This open container holds one liquid sample in an autosampler tray, under a crimped cap and septum. Heights are from its standing surface.

- Pocket: 12.0 mm at the smallest. Rim at 32 ±0.5 mm.
- Cap flange: 10.8 ±0.2 mm across, 3.6 ±0.3 mm high; below it, a neck of 8.6 mm at most for 3 mm.
- Flat sealing rim: 1.0 mm wide or more.
- A 6.0 x 31 mm insert stands inside, level with the rim.
- Contents: 1.5 mL plus 0.3 mL of gas. Level visible, with marks at 0.5, 1.0 and 1.5 mL, good to 0.1 mL.
- Loads: 100 N on the rim, reacted under the flange; 10 N from rim to base; 60 N upwards at the flange.
- Stands empty on a 10 degree slope.
- Hexane, dichloromethane, acetonitrile, alcohols, water; -40 to 121 °C; no leaching.
- Single use, low cost, 20 million a year.

Solvents, trace samples and a visible level point to clear borosilicate glass. At this volume I form it from drawn tube in a flame, then anneal it. Tube of 11.6 mm with a 0.9 mm wall clears the pocket and gives 1.93 mL to the brim, so 0.43 mL of gas remains.

The bore is 6.2 mm to pass the insert. From there to the 10.8 mm edge I fit a 0.5 mm lip, 1.2 mm of flat rim and a 0.6 mm outer radius. The neck is 8.5 mm, and the flange's underside slopes 15 degrees for the folded skirt.

The insert allows the floor a height of 1.0 mm at its centre. A 0.1 mm dish fits within that and puts the weight on a ring 8.4 mm across, so the vial tips only at about 14 degrees.

The marks are fired enamel, since cuts would weaken the wall. The 60 N pull on the shoulder needs testing.

CAD program (FreeCAD, mm):

```python
"""Vial."""

from math import degrees, radians, sin, sqrt, tan
import FreeCAD as App
import Part
from FreeCAD import Vector

BODY_D = 11.6
HEIGHT = 32
WALL = 0.9  # the drawn tube's wall
HEEL_R = 1.6
SHOULDER_ANGLE = 40
SHOULDER_R = 3
RING_D = 8
DISH = 0.1
FLOOR = 0.85  # least thickness; the floor rises with the dish, and a 31 long micro-insert ends level with the rim
LENS_D, LENS_H = 3, 0.05  # the swelling where the tube is melted shut
LENS_R = 5  # blends it into the floor
FLANGE_D, FLANGE_H = 10.8, 3.6
EDGE_R = 0.6
UNDER_ANGLE = 15  # the underside, which the cap's skirt is folded against
UNDER_R = 0.4
NECK_D = 8.5  # 8.6 at most, for the crimper's jaws
NECK_Z = 23.9  # where the neck meets the shoulder
NECK_R = 0.9
BORE_D = 6.2  # 6 mm mouth, with play for a 6.0 micro-insert
LIP_R = 0.5
TICK_L, TICK_H = 2, 0.6
ENAMEL = 0.03  # thickness of the print
TICK_Z, TICK_PITCH, TICK_COUNT = 7.4, 6.2, 3
TICK_ROWS = (-69, 145)  # degrees from +x to the middle of each row
body_r, flange_r, neck_r, bore_r = BODY_D / 2, FLANGE_D / 2, NECK_D / 2, BORE_D / 2
room_r = body_r - WALL
slope = tan(radians(SHOULDER_ANGLE))
shoulder_z = NECK_Z - (body_r - neck_r) * slope
room_z = shoulder_z - WALL * tan(radians(90 - SHOULDER_ANGLE) / 2)
throat_z = room_z + (room_r - bore_r) * slope
under_z = HEIGHT - FLANGE_H
under_rise = (flange_r - neck_r) / 2 * tan(radians(UNDER_ANGLE))
lens_z = DISH + FLOOR
crown_z = lens_z + LENS_H
tick_arc = degrees(TICK_L / body_r)
tick_levels = [TICK_Z + i * TICK_PITCH for i in range(TICK_COUNT)]
OUTSIDE = [
    (body_r, 0, HEEL_R),
    (body_r, shoulder_z, SHOULDER_R),
    (neck_r, NECK_Z, NECK_R),
    (neck_r, under_z - under_rise, UNDER_R),
    (flange_r, under_z + under_rise, EDGE_R),
    (flange_r, HEIGHT, EDGE_R),
]
INSIDE = [
    (LENS_D / 3, crown_z, LENS_R),
    (LENS_D / 2, lens_z, LENS_R),
    (room_r, FLOOR, WALL),
    (room_r, room_z, SHOULDER_R - WALL),
    (bore_r, throat_z, NECK_R + WALL),
    (bore_r, HEIGHT, LIP_R),
]
ORIGIN, AXIS = Vector(0, 0, 0), Vector(0, 0, 1)

corners = OUTSIDE + INSIDE[::-1]
ring, dish_top = Vector(RING_D / 2, 0, 0), Vector(0, 0, DISH)
crown = Vector(0, 0, crown_z)

# the dish is part of a sphere centred on the axis
dish_r = (ring.x**2 + DISH**2) / (2 * DISH)
dish_mid = Vector(ring.x / 2, 0, DISH - dish_r + sqrt(dish_r**2 - (ring.x / 2) ** 2))
edges = [Part.Arc(dish_top, dish_mid, ring).toShape()]

# straight lines with a tangent arc at each corner
points = [ring] + [Vector(r, 0, z) for r, z, _ in corners] + [crown]
start = ring
for i, (_, _, rounding) in enumerate(corners, 1):
    corner = points[i]
    back = (points[i - 1] - corner).normalize()
    ahead = (points[i + 1] - corner).normalize()
    half = back.getAngle(ahead) / 2
    setback = rounding / tan(half)
    arc_start = corner + back * setback
    arc_end = corner + ahead * setback
    arc_mid = corner + (back + ahead).normalize() * (rounding / sin(half) - rounding)
    edges.append(Part.LineSegment(start, arc_start).toShape())
    edges.append(Part.Arc(arc_start, arc_mid, arc_end).toShape())
    start = arc_end
edges.append(Part.LineSegment(start, crown).toShape())
edges.append(Part.LineSegment(crown, dish_top).toShape())

section = Part.Face(Part.Wire(edges))
vial = section.revolve(ORIGIN, AXIS, 360)

ticks = []
for row in TICK_ROWS:
    for z in tick_levels:
        low, high = z - TICK_H / 2, z + TICK_H / 2
        outline = Part.makePolygon([
            Vector(body_r - ENAMEL, 0, low),
            Vector(body_r + ENAMEL, 0, low),
            Vector(body_r + ENAMEL, 0, high),
            Vector(body_r - ENAMEL, 0, high),
            Vector(body_r - ENAMEL, 0, low),
        ])
        tick = Part.Face(outline).revolve(ORIGIN, AXIS, tick_arc)
        ticks.append(tick.rotated(ORIGIN, AXIS, row - tick_arc / 2))

result = vial.multiFuse(ticks)
Part.show(result)
```
